A motor turns a toy tank's turret through this gear, which must let go when a child twists the turret by hand.

- Driving pinion: 14 teeth, module 0.6, 20 degrees, nylon, 18.6 mm from the turret's axis. The turret turns 3.43 times slower.
- The gear sits round a hub of 22.4 mm, fixed to the turret. Two sprung pawls on the hub, opposite each other, have teeth whose tips are 0.4 mm wide and lie 11.9 mm from the axis. Their flanks rise at 25 degrees.
- Either way round, it slips at 0.08 N m, and then takes hold again.
- A flange below and the deck's bearing above, both 26.6 mm across, leave 3.5 mm between them.
- Speed 9 rpm, greased.
- 100,000 a year.

A ratio of 3.43 on 14 teeth gives 48 teeth, 30 mm over the tips. That leaves room for a plain ring round the hub.

The ring's bore is 22.6 mm, so it turns on the hub with 0.2 mm to spare when the clutch slips. Twelve notches inside match the pawls' teeth, with the same 25 degree flanks on both sides, so it lets go equally either way. Twelve is an even number, so both pawls drop in together, and the drive takes hold again within 30 degrees.

The notches reach 11.92 mm from the axis. Between them and the roots of the outer teeth 1.7 mm of ring remains. The tooth load at slip is only 0.08 / 0.0144 = 5.6 N.

I mould it in acetal, which slides on the pawls and runs well with a nylon pinion. The ring is 3.2 mm wide, so it has 0.3 mm of play between flange and bearing. Every surface runs straight along the axis, so the mould is simple.

CAD program (build123d, mm):

```python
"""Yaw gear. A ring, notched inside for the hub's pawls."""

import math
from build123d import *

DRAFT = 1.0
RUN = 0.2
MODULE = 0.6
PRESSURE_ANGLE, THINNING, ARM_THINNING = 20, 0.06, 0.14  # taken off each tooth, for backlash
Z_PINION = 10
Z_TRAIN = 43
Z_ARM = 22
Z_CROSS = 12
Z_YAW = 48
SHIFT, SHIFTED = 0.3, (Z_PINION, Z_CROSS, Z_TRAIN)  # profile shift, and the gears that have it


def toward(point, distance, angle):
    return point[0] + distance * math.cos(math.radians(angle)), point[1] + distance * math.sin(math.radians(angle))


YAW_GEAR_W = 3.3
YAW_HUB_R = 11.2
NOTCHES = 12
PAWL_BITE = 0.6
PAWL_FLANK = 25


def slope(degrees):
    return math.tan(math.radians(degrees))


def grown(corners, by):
    """A polygon with each side moved outward."""
    sense = math.copysign(1, sum(a[0] * b[1] - a[1] * b[0] for a, b in zip(corners, corners[1:] + corners[:1])))
    out = []
    for a, p, b in zip(corners[-1:] + corners[:-1], corners, corners[1:] + corners[:1]):
        u, v = (Vector(p) - Vector(a)).normalized(), (Vector(b) - Vector(p)).normalized()
        k = sense * by / (1 + u.dot(v))
        out.append((p[0] + k * (u.Y + v.Y), p[1] - k * (u.X + v.X)))
    return out


def between(a, b):
    """The solid with flat sides between two polygons in space."""
    faces = [a, b] + [[a[k - 1], a[k], b[k], b[k - 1]] for k in range(len(a))]
    return Solid(Shell([Face(Wire.make_polygon(f)) for f in faces]))


def wrapped(circles, by, z):
    """The outline of a band drawn tight round circles (x, y, r), taken anticlockwise."""
    ways = [math.degrees(math.atan2(b[1] - a[1], b[0] - a[0]) - math.acos((a[2] - b[2]) / math.dist(a[:2], b[:2]))) for a, b in zip(circles, circles[1:] + circles[:1])]
    on = lambda c, way: (*toward(c, c[2] + by, way), z)
    edges = []
    for k, c in enumerate(circles):
        a, b = ways[k - 1], ways[k]
        edges += [Edge.make_three_point_arc(on(c, a), on(c, a + (b - a) % 360 / 2), on(c, b)), Edge.make_line(on(c, b), on(circles[(k + 1) % len(circles)], b))]
    return Wire(edges)


def pad(outline, z0, z1, by=0, draft=DRAFT):
    """A drafted pad or pocket: the outline (corners, or circles to wrap) lies at z0, and it narrows toward z1."""
    end = by - abs(z1 - z0) * slope(draft)
    if len(outline[0]) == 3:
        return Solid.make_loft([wrapped(outline, by, z0), wrapped(outline, end, z1)], ruled=True)
    return between([(*p, z0) for p in grown(outline, by)], [(*p, z1) for p in grown(outline, end)])


def posts(places, d, z0, z1, draft=0.6):
    """Round bosses or holes, d across at z0, narrowing toward z1."""
    planes = [Plane((*p, z0), z_dir=(0, 0, z1 - z0)) for p in places]
    high = abs(z1 - z0)
    return [Solid.make_cone(d / 2, d / 2 - high * slope(draft), high, p) if draft else Solid.make_cylinder(d / 2, high, p) for p in planes]


def bores(places, d, z0, z1):
    """Pin holes and seats, without draft."""
    return posts(places, d, z0, z1, 0)


def listed(things):
    return [s for t in things for s in (listed(t) if isinstance(t, (list, tuple)) else t.solids())]


def cut(*solids):
    add(listed(solids), mode=Mode.SUBTRACT)


def around(count, *solids, start=0):
    return [s.rotate(Axis.Z, start + 360 * k / count) for s in listed(solids) for k in range(count)]


def teeth(count, z, module=MODULE, kept=None):
    """The outline of an involute gear at height z, with a tooth on +X; a sector keeps only some teeth."""
    shift, angle, thinning = SHIFT * (count in SHIFTED), math.radians(PRESSURE_ANGLE), ARM_THINNING if count == Z_ARM else THINNING
    pitch = module * count / 2
    base, tip, root = pitch * math.cos(angle), pitch + module * (1 + shift), pitch - module * (1.25 - shift)
    involute = lambda a: math.tan(a) - a
    half = lambda r: (math.pi / 2 + 2 * shift * math.tan(angle) - thinning / module) / count + involute(angle) - involute(math.acos(min(base / r, 1)))
    at = lambda r, a: (r * math.cos(a), r * math.sin(a), z)
    foot = base if base > root + 0.15 else root
    middle, edges, kept = (foot + tip) / 2, [], kept or count
    for k in range(kept):
        a, b = 2 * math.pi * k / count, 2 * math.pi * ((k + 1) / count if k + 1 < kept else 1)
        for side in (-1, 1):
            edges.append(Edge.make_three_point_arc(*(at(r, a + side * half(r)) for r in (foot, middle, tip))))
            if foot > root:
                edges.append(Edge.make_line(at(root, a + side * half(root)), at(foot, a + side * half(foot))))
        edges.append(Edge.make_line(at(tip, a - half(tip)), at(tip, a + half(tip))))
        edges.append(Edge.make_three_point_arc(at(root, a + half(root)), at(root, (a + b) / 2), at(root, b - half(root))))
    return Face(Wire(edges))


UP, ORIGIN = (0, 0, 1), [(0, 0)]


def pip(by=0):
    """A tooth of the turret's slip clutch on +X, or its notch."""
    tip, deep = YAW_HUB_R + 0.1 + PAWL_BITE + by, PAWL_BITE + 0.35
    half = 0.2 + deep / slope(PAWL_FLANK)
    return [(tip - deep, -half), (tip, -0.2), (tip, 0.2), (tip - deep, half)]


with BuildPart() as gear:
    extrude(teeth(Z_YAW, 0), YAW_GEAR_W - 0.1, dir=UP)
    cut(bores(ORIGIN, 2 * YAW_HUB_R + RUN, -1, 5), around(NOTCHES, pad(pip(0.02), -1, 5, draft=0)))

result = gear.part
```
